- Leads 100 A from a ceramic circuit to a cable lug with an M5 screw. 60,000 a year.
- Datum: screw axis; z is height above the heat sink.
- Above: a plastic seat at z 28 with a loose M5 nut in it, which this part must shut in after the case is fitted.
- The case is lowered over it. Its slot, at x −5.4, is 1.3 × 10.6 mm, and its ceiling is at z 20.7.
- Below: a copper landing at z 5.23, x −7.7 to −3.5, y ±6.7, for soldering.
- The ceramic ends at x −2.5. Beyond it lies an earthed plate at z 4; keep 2.5 mm of gel above it.
- A plastic spigot, 8.8 mm across, comes down on the axis to z 17.
- The case moves against the landing over 80 K swings. A cable may pull with 135 N.

The pad has to pass through the slot upright and be folded over the nut afterwards, so the part is soft copper strip: 1 mm thick, 10 mm wide at the pad, silver-plated for contact. Its hole is 6.6 × 6 mm, which allows for error in the fold.

Under the ceiling the leg widens to 12.6 mm. That gives 8 A/mm², against 10 in the slot, and the shoulder, 0.7 mm below the ceiling, stops the leg from being pulled out.

A straight leg would load the solder whenever the case moves. This one runs out to the screw axis at z 15, under the spigot, then drops and leans back at 35° to the landing. The lean keeps it 3 mm above the earthed plate where it crosses the ceramic's edge. The foot has about 2.7 × 12.6 mm of flat, all on copper.

Bends have a 1 mm inside radius for the progressive die.

The model, in OpenSCAD:

```openscad
// DC terminal.

$fn = 96;

BASE_T = 4;
WALL = 1.5;
TOWER_Z = 28;
NOTCH_Z = 22.2;
STRIP_T = 1;
PAD_W = 10;
PAD_NOSE = 5;
LEG_X = 5.4;
PAD_R = 0.4;
HOLE_L = 6.6;
HOLE_W = 6;
PAD_GAP = 0.05;
HOLE_X = 0.2;  // keeps the hole clear of the fold
// below its slot a leg widens, and cannot be pulled out; the gap leaves room for the solder
SHOULDER_W = 12.6;
SHOULDER_GAP = 0.7;
// the bow leans out under the screw, 3 over the base at the ceramic's edge
DC_HEEL = -4;
DC_FOOT_L = 3.5;
DC_LEAN = 35;
DC_RUN_Z = 15;
JOG_R = 0.4;
CERAMIC_T = 0.63;
FOIL_T = 0.3;
CERAMIC_Z = BASE_T + FOIL_T;
TRACK_Z = CERAMIC_Z + CERAMIC_T;
CHIP_Z = TRACK_Z + FOIL_T;
CEILING_Z = NOTCH_Z - WALL;
eps = 0.01;

FOOT_Z = CHIP_Z + STRIP_T / 2;
DC_KNEE_Z = FOOT_Z - DC_HEEL / tan(DC_LEAN);
pad = TOWER_Z + PAD_GAP + STRIP_T / 2;

// Centre line of the terminal about its screw: pad, leg, expansion bow and foot.
DC_PATH = [
    [PAD_NOSE, pad],
    [-LEG_X, pad],
    [-LEG_X, DC_RUN_Z],
    [0, DC_RUN_Z],
    [0, DC_KNEE_Z],
    [DC_HEEL, FOOT_Z],
    [DC_HEEL - DC_FOOT_L, FOOT_Z]
];

function unit(v) = v / norm(v);
function left(v) = [-v[1], v[0]];

// Bend at corner q between p and s, with centre line radius r, shifted d to the left.
function bend(p, q, s, r, d, steps = 24) =
    let (
        a = unit(q - p),
        b = unit(s - q),
        turn = atan2(cross(a, b), a * b),
        signed_r = sign(turn) * r,
        centre = q - a * r * tan(abs(turn) / 2) + signed_r * left(a),
        heading = atan2(a[1], a[0])
    )
    [for (k = [0:steps])
        let (h = heading + turn * k / steps)
        centre + (d - signed_r) * [-sin(h), cos(h)]];

// One face of the strip, at distance d to the left of its centre line.
function face(path, r, d) =
    let (n = len(path) - 1)
    concat(
        [path[0] + d * left(unit(path[1] - path[0]))],
        [for (i = [1:n - 1]) each bend(path[i - 1], path[i], path[i + 1], r, d)],
        [path[n] + d * left(unit(path[n] - path[n - 1]))]
    );

// Side view of a strip of thickness t along a centre line, bent to an inside radius of t.
module section(path, t) {
    one = face(path, 1.5 * t, t / 2);
    other = face(path, 1.5 * t, -t / 2);
    polygon(concat(one, [for (i = [len(other) - 1:-1:0]) other[i]]));
}

// Front view of the strip: a wide leg that steps in to the pad's width at its shoulder.
module jog() {
    offset(r = JOG_R) offset(delta = -JOG_R)
        offset(r = -JOG_R) offset(delta = JOG_R)
            union() {
                translate([-SHOULDER_W / 2, 0])
                    square([SHOULDER_W, CEILING_Z - SHOULDER_GAP]);
                translate([-PAD_W / 2, 0])
                    square([PAD_W, pad + STRIP_T]);
            }
}

// What the rounding takes off the two corners of the pad's nose.
module nose_corners() {
    for (side = [0, 1])
        mirror([0, side])
            translate([PAD_NOSE - PAD_R, PAD_W / 2 - PAD_R])
                difference() {
                    square(PAD_R + eps);
                    circle(PAD_R);
                }
}

module slot(l, w) {
    hull()
        for (side = [-1, 1])
            translate([side * (l - w) / 2, 0])
                circle(d = w);
}

difference() {
    intersection() {
        rotate([90, 0, 90])
            linear_extrude(4 * LEG_X, center = true)
                jog();
        rotate([90, 0, 0])
            linear_extrude(2 * SHOULDER_W, center = true)
                section(DC_PATH, STRIP_T);
    }
    translate([0, 0, pad])
        linear_extrude(2 * STRIP_T, center = true) {
            nose_corners();
            translate([HOLE_X, 0])
                slot(HOLE_L, HOLE_W);
        }
}
```
